On top of a robot's elbow a cable bundle, 32 mm thick, crosses from the near side to the far side. It needs a guard against knocks from the near side.

Coordinates: x forward along the forearm axis, z up from it, y toward the far side. The bundle comes up past the near side at about x = 288, z = 50, and is clamped on top at x = 275, y = 0. Behind it is the gear case. Its near side has a machined face at y = −101 with M6 threads at (x, z) = (120, 77), (136, 61), (168, 61) and (184, 77). A bracket occupies the same face up to z = 37.

Also shield the near part of the case's top between x = 110 and 215. A grease plug at x = 120, y = 0 must stay open to a key.

People will lean on it: allow 250 N anywhere. 400 a year.

The guard is one piece of 4 mm S235, laser-cut and bent once. Its upright leaf bolts to the four threads and starts at z = 50, clear of the bracket below.

A nose reaches forward to x = 284 and shields part of the crossing from the near side. Its front lower edge slopes up, so the bundle can pass beneath it. A push of 250 N on the tip bends the nose where it leaves the leaf, 61 mm back. The plate is about 38 mm high there: 250 × 61 / 101 mm³ = 150 MPa, below the 235 MPa yield.

The top edge folds over the gear case as a roof, 121 mm long and 70 mm deep. It also stiffens the upright. It ends 27 mm short of the grease plug's axis, so a key still gets in from above. Corners are rounded, and paint keeps rust off.

CAD program (CadQuery, mm):

```python
"""Cable guard. x is the brief's x, y is the brief's z, and z points to the near side, from 0 on the gear case's machined face."""

import math
import cadquery as cq

CLEARANCE = {3: 3.4, 4: 4.5, 5: 5.5, 6: 6.6, 8: 9, 10: 11, 12: 13.5, 16: 17.5, 20: 22, 24: 26}

GUARD_TAPS = [(120, 77), (136, 61), (168, 61), (184, 77)]
GUARD_SCREW = 6
BRACKET_SHEET = 4

# corners (u, v), or (u, v, radius) where they are rounded
CABLE_GUARD = [(126, 50, 4), (178, 50, 4), (195, 70, 6), (197, 82, 4), (221, 84, 30), (260, 65, 4), (284, 87, 4), (251, 120, 40), (223, 122), (223, 127), (102, 127), (102, 112), (108, 72, 10)]
FOLD_Y = 127
FOLD_X = (102, 223)
FLANGE_LENGTH = 70
FLANGE_RADIUS = 10
t = BRACKET_SHEET

sheet = cq.Workplane("XY").polyline([p[:2] for p in CABLE_GUARD]).close().extrude(t)
for u, v, radius in (p for p in CABLE_GUARD if len(p) == 3):
    sheet = sheet.edges(cq.selectors.NearestToPointSelector((u, v, t / 2))).fillet(radius)

# Clearance holes for the guard screws
sheet = (
    sheet.faces(">Z")
    .workplane(origin=(0, 0, 0))
    .pushPoints(GUARD_TAPS)
    .hole(CLEARANCE[GUARD_SCREW])
)

# The bend and its flange; the inner radius is one thickness
s = math.sqrt(0.5)
flange = (
    cq.Workplane("YZ", origin=(FOLD_X[0], 0, 0))
    .moveTo(FOLD_Y, 0)
    .lineTo(FOLD_Y, t)
    .threePointArc((FOLD_Y + 2 * t * s, -t + 2 * t * s), (FOLD_Y + 2 * t, -t))
    .lineTo(FOLD_Y + 2 * t, -t - FLANGE_LENGTH)
    .lineTo(FOLD_Y + t, -t - FLANGE_LENGTH)
    .lineTo(FOLD_Y + t, -t)
    .threePointArc((FOLD_Y + t * s, -t + t * s), (FOLD_Y, 0))
    .close()
    .extrude(FOLD_X[1] - FOLD_X[0])
    .edges("|Y")
    .fillet(FLANGE_RADIUS)
)

result = sheet.union(flange)
```
